This upright cross plate ties a harvester head's frame together and takes the thrust of two feed roller arms. Sizes are (y, z) from the peak of the stem's bed, y across and z up.
- Pins: 35 mm at (±284, 35) and (±154, 71); 25 mm at (150, 131) only.
- Bed strips, 9.5 mm thick, fall 23° to each side from the peak; their sliding face passes through the datum.
- Deck underside: z 179.7. Side plates stand at y ±220.5 to ±230, with their lower edges at z 166.
- Two thrust webs meet the front face at y ±127 to ±137, z 108 to 180.
- Hoses up to 20 mm across pass between the webs, under the deck.
- Load: 6.5 kN forward at each outer pin.
- Snow, bark and sand; 60 a year.

The outer pins lie well outside and below the webs that support the plate, so bending sets its thickness. From a pin to the web's lower corner is 164 mm, which gives 6.5 kN × 0.164 m = 1.07 kNm. Across about 190 mm of net section, 15.9 mm S355 sees some 130 MPa.

The plate is laser cut, and its pin bores are finished in line once the frame is welded. An ear with a 60 mm radius surrounds each outer pin. Slots beside the ears seat the side plates. The bed's edge stands back by the strips' thickness, so the stem touches only the strips.

Two notches, each 102 mm wide and 72 mm deep, let the hoses through. The 40 mm tongue left between them reaches up to carry the deck. Three 6.6 mm holes hold the plate in the boring and welding jig.

The model, in CadQuery:

```python
"""Centre plate, drawn flat: x here is y of the brief, and y here is z of the brief plus 514, so the peak of the stem's bed is at (0, 514).
The rear face is at z = 0 and the front face on top."""

import math
import cadquery as cq

T6 = 6.35
T10 = 9.53
T16 = 15.88
LEAD = 0.8
HALF = 230
DECK = 700
INNER = HALF - T10
UNDER = DECK - T6
LUG_SEAT = 680  # where the side plates rest in the cross plates
VEE, VEE_ANGLE = 514, 23  # the stem's bed
KEEL_SEAT = VEE + T10 / math.cos(math.radians(VEE_ANGLE))
CHANNEL = (20, 122, 622)
FRONT_PIN, MAIN_PIN, ARM_ANCHOR = (154, 585), (284, 549), (150, 645)
JIG_HOLE = 6.6
LUG_JIG = [(y, 548) for y in (-90, 0, 90)]
BIG, SMALL = 35, 25


def polar(r, angle, about=(0, 0)):
    return about[0] + r * math.cos(math.radians(angle)), about[1] + r * math.sin(math.radians(angle))


def pair(p):
    return [(-p[0], p[1]), p]


def bed(y, apex=VEE):
    """A point on the near flank of the stem's bed."""
    return -y, apex - y * math.tan(math.radians(VEE_ANGLE))


def round_corners(plate, r, places):
    """Fillets the upright edges that stand at the given points."""
    return (
        plate.edges("|Z")
        .filter(lambda e: any(math.dist((e.Center().x, e.Center().y), p) < 0.1 for p in places))
        .fillet(r)
    )


# A plate with two ears, and two channels for the hoses; the tongue between them carries the deck.
pin, (tongue, side, floor) = (-MAIN_PIN[0], MAIN_PIN[1]), CHANNEL
keel = bed(76, KEEL_SEAT)
plate = (
    cq.Workplane("XY")
    .moveTo(0, KEEL_SEAT)
    .lineTo(*keel)
    .lineTo(-105, 504)
    .lineTo(-236, 444)
    .lineTo(*polar(60, 230, pin))
    .threePointArc(polar(60, 190, pin), polar(60, 150, pin))
    .lineTo(-250, 703)
    .lineTo(-HALF - 0.2, 703)
    .lineTo(-HALF - 0.2, LUG_SEAT)
    .lineTo(-INNER, LUG_SEAT)
    .lineTo(-INNER, UNDER)
    .lineTo(-side, UNDER)
    .lineTo(-side, floor)
    .lineTo(-tongue, floor)
    .lineTo(-tongue, UNDER)
    .lineTo(0, UNDER)
    .close()
    .extrude(T16)
    .mirror("YZ", union=True)
)
plate = round_corners(plate, 30, [(0, KEEL_SEAT)] + pair((105, 504)) + pair((236, 444)))
plate = round_corners(plate, 10, pair(keel))
plate = round_corners(plate, 15, pair((250, 703)) + pair((side, floor)) + pair((tongue, floor)))

# Through bores with a lead-in on top, and the jig holes.
result = (
    plate.faces(">Z")
    .workplane(origin=(0, 0, 0))
    .pushPoints(pair(MAIN_PIN) + pair(FRONT_PIN))
    .cskHole(BIG, BIG + 2 * LEAD, 90)
    .faces(">Z")
    .workplane(origin=(0, 0, 0))
    .pushPoints([ARM_ANCHOR])
    .cskHole(SMALL, SMALL + 2 * LEAD, 90)
    .faces(">Z")
    .workplane(origin=(0, 0, 0))
    .pushPoints(LUG_JIG)
    .hole(JIG_HOLE)
)
```
